A thumb pushes this piece to load a pocket hardness tester. It travels 27.5 mm along a slot in the case and takes a tube underneath with it. Heights are from the tube's axis, lengths from the slot's front end.

The slot is 52 mm long and 10.2 wide at its lower edge, at height 6.7. The case's surface beside it is at about 10.6 and the highest part of the case at 12. The whole tester may reach 18 above the axis. Under the case there is 16 mm of width. The tube is 12.7 mm outside with a 1.25 mm wall, and has two 2.5 mm holes in its top, 32.5 and 46.5 from the slot's front at rest. A fixed tube of 10 mm diameter runs inside it. The push is up to 15 N, often with gloves or dirty hands, and the piece must not lift out. It goes in from inside the case. 3,000 a year.

Acetal slides well against the case without grease, and the shape suits a mould that opens straight up and down.

Length follows from the slot: 52 less the 27.5 stroke and 0.5 of rear clearance gives 24. Width is 9.7, for 0.25 on each side. The crown, a 12 mm radius, reaches height 14, which is 2 above the highest part of the case, so a gloved thumb finds it.

Runners 13.4 wide pass under the slot's lower edge with 0.2 mm of clearance and stop the slider lifting. Its underside is a saddle that lies on the tube. Two 2.3 mm pegs go 1.15 into the tube's holes, deep enough to stay engaged through that 0.2, yet 0.2 short of the fixed tube inside. At 15 N they see under 2 MPa in shear.

I core out the middle to walls of about 1.5 mm, and leave one thin rib along the centre joining the pegs.

The model, in FreeCAD:

```python
"""Slider. x = 0 is its middle, at rest 39.5 from the slot's front end; z = 0 is the tube's axis."""

import math

import FreeCAD as App
import Part
from FreeCAD import Vector

DRAFT = 0.6
SKIRT_Z = 6.7
SLIDER_L = 24
SLIDER_W = 9.7
SLIDER_TOP = 14
SLIDER_CROWN_R = 12
SLIDER_WALL, RUNNER_W, RUNNER_Z, PEG_D, PEG_PLAY, PEG_L, PEG_PITCH = 1.5, 13.4, 5, 2.5, 0.2, 1.15, 14
SLEEVE_D = 12.7


def rod(d, z0, z1, x=0, y=0):
    return Part.makeCylinder(d / 2, z1 - z0, Vector(x, y, z0))


def rod_x(d, x0, x1, y=0, z=0):
    cylinder = Part.makeCylinder(d / 2, x1 - x0)
    cylinder.Placement = App.Placement(Vector(x0, y, z), App.Rotation(Vector(0, 1, 0), 90))
    return cylinder


def rim(shape, d, z):
    """The circular edge of that diameter at that height."""
    return [e for e in shape.Edges if isinstance(e.Curve, Part.Circle)
            and abs(2 * e.Curve.Radius - d) + abs(e.Curve.Center.z - z) < 1e-4]


def outline(length, width, r, z):
    """A rectangle at the height z, with its corners rounded to r."""
    x, y = length / 2 - r, width / 2 - r
    if not r:
        return Part.makePolygon([Vector(x, y, z), Vector(-x, y, z), Vector(-x, -y, z), Vector(x, -y, z), Vector(x, y, z)])
    corners = [(x, y, 0), (-x, y, 90), (-x, -y, 180), (x, -y, 270)]
    arcs = [Part.makeCircle(r, Vector(cx, cy, z), Vector(0, 0, 1), a, a + 90) for cx, cy, a in corners]
    edges = []
    for arc, following in zip(arcs, arcs[1:] + arcs[:1]):
        edges += [arc, Part.makeLine(arc.Vertexes[-1].Point, following.Vertexes[0].Point)]
    return Part.Wire(edges)


def pad(length, width, tip, root, r=0):
    """A drafted block that has its size at the height tip and widens toward the height root."""
    grow = abs(root - tip) * math.tan(math.radians(DRAFT))
    foot = outline(length + 2 * grow, width + 2 * grow, r + grow if r else 0, root)
    return Part.makeLoft([foot, outline(length, width, r, tip)], True, True)


def posts(places, d, tip, root):
    """Drafted round bosses or cored holes, of diameter d at the height tip."""
    wide = d + 2 * abs(root - tip) * math.tan(math.radians(DRAFT))
    d0, d1 = (d, wide) if tip < root else (wide, d)
    return [Part.makeCone(d0 / 2, d1 / 2, abs(root - tip), Vector(x, y, min(tip, root))) for x, y in places]


def slider_hollow():
    """The room under the slider's crown, and the saddle that lies on the loading tube."""
    hollow = pad(SLIDER_L - 2 * SLIDER_WALL - 0.3, SLIDER_W - 2 * SLIDER_WALL - 0.3, SLIDER_TOP, RUNNER_Z, 0.6)
    hollow = hollow.common(rod_x(2 * (SLIDER_CROWN_R - SLIDER_WALL), -SLIDER_L, SLIDER_L, z=SLIDER_TOP - SLIDER_CROWN_R))
    return hollow.fuse(rod_x(SLEEVE_D, -SLIDER_L, SLIDER_L)).removeSplitter()


lean = 2 * (SLIDER_TOP - SKIRT_Z) * math.tan(math.radians(DRAFT))
slider = pad(SLIDER_L - lean, SLIDER_W - lean, SLIDER_TOP + 0.1, RUNNER_Z, 0.4)
slider = slider.common(rod_x(2 * SLIDER_CROWN_R, -SLIDER_L, SLIDER_L, z=SLIDER_TOP - SLIDER_CROWN_R))
crown = max(slider.Faces, key=lambda f: f.CenterOfMass.z)
slider = slider.makeFillet(0.3, crown.Edges)
slider = slider.fuse(pad(SLIDER_L - 2, RUNNER_W, SKIRT_Z - 0.2, RUNNER_Z, 1)).removeSplitter()  # runs under the slot's skirt
slider = slider.cut(slider_hollow())
slider = slider.fuse(pad(SLIDER_L - SLIDER_WALL, 0.9, SLEEVE_D / 2, SLIDER_TOP - 1)).removeSplitter()
pegs = [(s * PEG_PITCH / 2, 0) for s in (-1, 1)]
slider = slider.fuse(posts(pegs, PEG_D - PEG_PLAY, SLEEVE_D / 2, SLIDER_TOP - 1)).removeSplitter()
slider = slider.fuse([rod(PEG_D - PEG_PLAY, SLEEVE_D / 2 - PEG_L, SLEEVE_D / 2, x, y) for x, y in pegs]).removeSplitter()
slider = slider.makeChamfer(0.2, rim(slider, PEG_D - PEG_PLAY, SLEEVE_D / 2 - PEG_L))

result = slider
Part.show(result)
```
